The console closes the front of a benchtop dispensing machine's base and carries its controls. Heights are from the bench, sideways positions from the machine's middle.

- It stands against the front ends of two side members, whose outer faces are 656 mm apart. Angle brackets inside them offer 5.5 mm holes at 282 mm left and right, at heights 44 and 64.
- A 3 mm cover closes each end, within the 656 mm.
- The base starts 20 mm above the bench. Tables pass close behind with their undersides at 164 mm.
- Controls, to be seen and pressed from above: one 19 mm button at the left; three more and a 16 mm stop button at the right. Their nuts go on from behind.
- Upright at the front: a snap-in rocker (30.2 x 22.2 mm opening, panel up to 3 mm thick) and a nine-pin socket.
- Leads leave to the rear, and the metal needs an M4 earth point.
- 300 a year.

Every control needs a panel, and the panels have the same profile from end to end, so I extrude the whole console in 6063-T6 and saw it to 650 mm. The two end covers fill the rest of the 656.

Walls are 3 mm, which the rocker's catches accept. The back is 5 mm, enough for six turns of the M5 bracket threads. The buttons sit on a face sloping at 41°, visible and reachable from above.

Five round bosses run along the inside. Tapped M4 at both ends, they take the covers' screws. One passes behind the rocker, so that opening is cut 8.7 mm deep to clear it.

A closed profile would hide the nuts. Three windows in the back, 44, 136 and 30 mm long, lie where the buttons' axes leave the section, so a straight socket reaches each nut. Below them are a 30 x 20 mm outlet for the leads and the earth thread. The stop's hole has a key recess, so that twisting the head doesn't turn the body.

The model, in CadQuery:

```python
"""Console."""

import math
import cadquery as cq

PITCH = {3: 0.5, 4: 0.7, 5: 0.8, 6: 1, 8: 1.25}
TAP_DRILL = {3: 2.5, 4: 3.3, 5: 4.2, 6: 5, 8: 6.8}
DRILL_POINT = 140
THICK = 3
BASE_W = 656
FOOT_H = 20
SIDE_FRONT = 46
SIDE_W = 30
BRACKET_Z = 54
BRACKET_HOLE = 16
BRACKET_PITCH = 20
CONSOLE_L = BASE_W - 2 * THICK
CONSOLE_TOP, CONSOLE_WALL, CONSOLE_BACK = 133, 3, 5
NOSE_Y, NOSE_TOP, NOSE_BOTTOM, NOSE_ROOT, SLOPE_TOP_Y = -15, 94, 76, 61, 30
COVE_Z, COVE_R, COVE_DEEP = 57, 5, 1  # the flute under the nose
SLOPE = math.atan2(CONSOLE_TOP - NOSE_TOP, SLOPE_TOP_Y - NOSE_Y)
SLOPE_MID = ((NOSE_Y + SLOPE_TOP_Y) / 2, (NOSE_TOP + CONSOLE_TOP) / 2)
CONSOLE_PORTS, PORT_BOSS = ((28.5, 126), (38.5, 108), (-10.5, 86.5), (38.5, 49), (4.5, 25)), 4.2
BUTTONS_X, BUTTON_D = (-245, 106, 156, 206), 19
STOP_X, STOP_D, STOP_KEY, STOP_KEY_OUT = 258, 16, 2, 8.8  # IEC 60947-5-1 hole with its key recess
PANEL_PLAY = 0.2
ROCKER_X, PENDANT_X, FRONT_Z = 252, -252, 38
ROCKER_CUT = (30.2, 22.2)
DE9 = (17, 25, 20.5)
D_CUT_H = 11.4
D_SCREW_HOLE = 3.1
CONSOLE_HATCHES = ((-249, 44, 27), (156, 136, 44), (STOP_X, 30, 48.5))  # middle, length, lower edge: a straight socket reaches each nut
HATCH_TOP, HATCH_DEEP = 101.5, 12
CONSOLE_LEAD_Z, CONSOLE_EARTH_X, OUTLET = 34, 176, (30, 20, 6)  # an outlet takes a grommet
BRACKET_X = BASE_W / 2 - SIDE_W
SLOPE_HOLES = [(BUTTON_D + PANEL_PLAY, BUTTONS_X), (STOP_D + PANEL_PLAY, (STOP_X,))]


def pair(distance, about=0):
    return (about - distance / 2, about + distance / 2)


def console_outline():
    """The outer wire of the section, at the left end."""
    corners = [(0, FOOT_H, 1.5), (SIDE_FRONT, FOOT_H, 0.5), (SIDE_FRONT, CONSOLE_TOP, 1), (SLOPE_TOP_Y, CONSOLE_TOP, 8),
               (NOSE_Y, NOSE_TOP, 5), (NOSE_Y, NOSE_BOTTOM, 5), (0, NOSE_ROOT, 2)]
    points = [cq.Vector(-CONSOLE_L / 2, y, z) for y, z, _ in corners]
    face = cq.Face.makeFromWires(cq.Wire.makePolygon(points, close=True))
    for point, (_, _, radius) in zip(points, corners):
        face = face.fillet2D(radius, [v for v in face.Vertices() if (v.Center() - point).Length < 1e-4])
    return face.outerWire()


def window(length, width, radius, at, depth):
    """A rounded opening; a positive depth runs towards -y."""
    return cq.Workplane("XZ", origin=at).rect(length, width).extrude(depth).edges("|Y").fillet(radius)


# Section
section = cq.Workplane("YZ", origin=(-CONSOLE_L / 2, 0, 0))
outer = console_outline()
hollow = (
    section.newObject(outer.offset2D(-CONSOLE_WALL)).toPending().extrude(CONSOLE_L)
    .cut(section.moveTo(SIDE_FRONT - CONSOLE_BACK, FOOT_H)
         .rect(CONSOLE_BACK, CONSOLE_TOP - FOOT_H, centered=False).extrude(CONSOLE_L))
    .cut(section.moveTo(0, FOOT_H)
         .rect(CONSOLE_PORTS[-1][0], CONSOLE_PORTS[-1][1] - FOOT_H, centered=False).extrude(CONSOLE_L))
    .cut(section.pushPoints(CONSOLE_PORTS).circle(PORT_BOSS).extrude(CONSOLE_L))
)
console = (
    section.newObject([outer]).toPending().extrude(CONSOLE_L)
    .cut(hollow)
    .cut(section.moveTo(COVE_DEEP - COVE_R, COVE_Z).circle(COVE_R).extrude(CONSOLE_L))
)

# Front
front = cq.Workplane("XZ")
console = (
    console
    .cut(window(*ROCKER_CUT, 1.6, (ROCKER_X, 0, FRONT_Z), -(CONSOLE_PORTS[-1][0] + PORT_BOSS)))
    .cut(window(DE9[2], D_CUT_H, 2, (PENDANT_X, 0, FRONT_Z), -CONSOLE_WALL))
    .cut(front.pushPoints([(x, FRONT_Z) for x in pair(DE9[1], PENDANT_X)])
         .circle(D_SCREW_HOLE / 2).extrude(-CONSOLE_WALL))
)

# Back
back = cq.Workplane("XZ", origin=(0, SIDE_FRONT, 0))
for x, length, low in CONSOLE_HATCHES:
    console = console.cut(window(length, HATCH_TOP - low, 6, (x, SIDE_FRONT, (HATCH_TOP + low) / 2), HATCH_DEEP))
bracket_holes = [(x, z) for x in pair(2 * (BRACKET_X - BRACKET_HOLE)) for z in pair(BRACKET_PITCH, BRACKET_Z)]
console = (
    console
    .cut(window(*OUTLET, (ROCKER_X, SIDE_FRONT, CONSOLE_LEAD_Z), CONSOLE_BACK))
    .cut(back.moveTo(CONSOLE_EARTH_X, CONSOLE_LEAD_Z).circle(4 / 2).extrude(CONSOLE_BACK))
    .cut(back.pushPoints(bracket_holes).circle(5 / 2).extrude(12))
)

# Tapped screw ports in both ends
size, depth = 4, 9
core, deep = TAP_DRILL[size] / 2, depth + 3 * PITCH[size]
port = (
    cq.Workplane("XY")
    .polyline([(0, 0), (0, size / 2), (depth, size / 2), (depth, core), (deep, core),
               (deep + core / math.tan(math.radians(DRILL_POINT / 2)), 0)])
    .close()
    .revolve(360, (0, 0, 0), (1, 0, 0))
)
for y, z in CONSOLE_PORTS:
    left = port.translate((-CONSOLE_L / 2, y, z))
    console = console.cut(left).cut(left.mirror("YZ"))

# Buttons and stop on the slope
slope = cq.Workplane(cq.Plane(origin=(0, *SLOPE_MID), xDir=(1, 0, 0), normal=(0, -math.sin(SLOPE), math.cos(SLOPE))))
for d, places in SLOPE_HOLES:
    console = console.cut(slope.pushPoints([(x, 0) for x in places]).circle(d / 2).extrude(-CONSOLE_WALL - 1))
console = console.cut(
    slope.moveTo(STOP_X + STOP_KEY_OUT / 2, 0).slot2D(STOP_KEY_OUT + STOP_KEY, STOP_KEY).extrude(-CONSOLE_WALL - 1)
)

result = console
```
